- One sheet of a servo motor's stator stack, 70 mm high. It carries the flux of an eight-pole magnet rotor, which alternates at up to 200 Hz.
- All radii are from the shaft's axis. Outside: a frame shrunk on at 162 diameter. Inside: a rotor of 95.5 diameter, about 0.9 T in the gap.
- Twelve coils, one a tooth, are wound in place by a needle that needs a 3.5 mm lane. Each has 144 turns of wire 0.9 over its enamel, on a 0.25 liner.
- End insulators locate by a 2.8 mm peg behind each tooth, at radius 73.5.
- Winder and shrinking fixture must be able to clock the stack.
- 1,680,000 sheets a year if they are 0.5 thick.

At well over a million sheets, a progressive die cuts pilots, slots with bore, and last the rim. The sheet is 0.5 mm M400-50A, 140 to the stack.

The 97 bore leaves a 0.75 gap to the rotor. Each tooth gathers 25.4 mm of bore into a width of 14, so 0.9 T becomes about 1.6 T, near the most this steel carries well. Shoes 21 wide collect the flux and leave 4.2 mm mouths, enough for the needle. The flanks are parallel, so the coil's layers lie straight. Slot corners have a radius of 0.5.

Behind a slot the yoke is 9.1 mm deep. It carries most when two poles meet at that slot: about 0.6 of a tooth's peak flux, which asks 8.4. The 3 mm peg holes and the 4 mm clocking notches sit behind the teeth, where the flux divides to either side and the yoke is 12 deep.

The part in FreeCAD (millimetres):

```python
"""Stator lamination."""

import math
import FreeCAD as App
import Part
from FreeCAD import Vector

SHEET = 0.5
STATOR_D, STATOR_BORE, TEETH = 162, 97, 12  # one ring, wound by a needle through its 4.2 slot mouths
TOOTH_W, TOOTH_ROOT, TOOTH_NECK, SHOE_W, SHOE_ANGLE, YOKE_LEAN, SLOT_R = 14, 69, 52, 21, 55, 2, 0.5
NOTCH_W, NOTCH_DEPTH, PEG_HOLE, PEG_AT = 4, 2.3, 3, 73.5  # the notches clock the stack in the winder and in the shrinking fixture

Z = Vector(0, 0, 1)


def tan(degrees):
    return math.tan(math.radians(degrees))


def polar(r, degrees):
    return r * math.cos(math.radians(degrees)), r * math.sin(math.radians(degrees))


def upright_edges(shape):
    """The edges that run through the thickness of the sheet."""
    return [e for e in shape.Edges if abs(e.CenterOfMass.z - SHEET / 2) < 1e-4]


SHOE_BACK = TOOTH_NECK - (SHOE_W - TOOTH_W) / 2 / tan(SHOE_ANGLE)
YOKE_R = (TOOTH_ROOT - TOOTH_W / 2 * tan(YOKE_LEAN)) / (math.cos(math.pi / TEETH) - math.sin(math.pi / TEETH) * tan(YOKE_LEAN))
SHOE_TIP = math.sqrt((STATOR_BORE / 2) ** 2 - (SHOE_W / 2) ** 2)
SLOT_SIDE = [(SHOE_TIP, SHOE_W / 2), (SHOE_BACK, SHOE_W / 2), (TOOTH_NECK, TOOTH_W / 2), (TOOTH_ROOT, TOOTH_W / 2)]


def tooth_edges():
    """The outline of one tooth along x, from yoke corner to yoke corner."""
    side = [*SLOT_SIDE, polar(YOKE_R, 180 / TEETH)]
    lower = [Vector(x, -y, 0) for x, y in reversed(side)]
    upper = [Vector(x, y, 0) for x, y in side]
    face = Part.Arc(lower[-1], Vector(STATOR_BORE / 2, 0, 0), upper[0]).toShape()
    return Part.makePolygon(lower).Edges + [face] + Part.makePolygon(upper).Edges


angles = [i * 360 / TEETH for i in range(TEETH)]

# the bore and the slots, as one opening
tooth = tooth_edges()
outline = Part.Wire([e.rotated(Vector(), Z, a) for a in angles for e in tooth])
opening = Part.Face(outline).extrude(Vector(0, 0, SHEET))
corner_radii = [math.hypot(x, y) for x, y in SLOT_SIDE[2:]]
corners = [
    e for e in upright_edges(opening)
    if any(abs(math.hypot(e.CenterOfMass.x, e.CenterOfMass.y) - r) < 0.01 for r in corner_radii)
]
opening = opening.makeFillet(SLOT_R, corners)

notch = Part.makeBox(2 * NOTCH_DEPTH, NOTCH_W, SHEET, Vector(STATOR_D / 2 - NOTCH_DEPTH, -NOTCH_W / 2, 0))
notch = notch.makeFillet(0.3, upright_edges(notch))
peg_hole = Part.makeCylinder(PEG_HOLE / 2, SHEET, Vector(PEG_AT, 0, 0))

lamination = Part.makeCylinder(STATOR_D / 2, SHEET).cut(opening)
lamination = lamination.cut([s.rotated(Vector(), Z, a) for a in angles for s in (notch, peg_hole)])

result = lamination.removeSplitter()
Part.show(result)
```
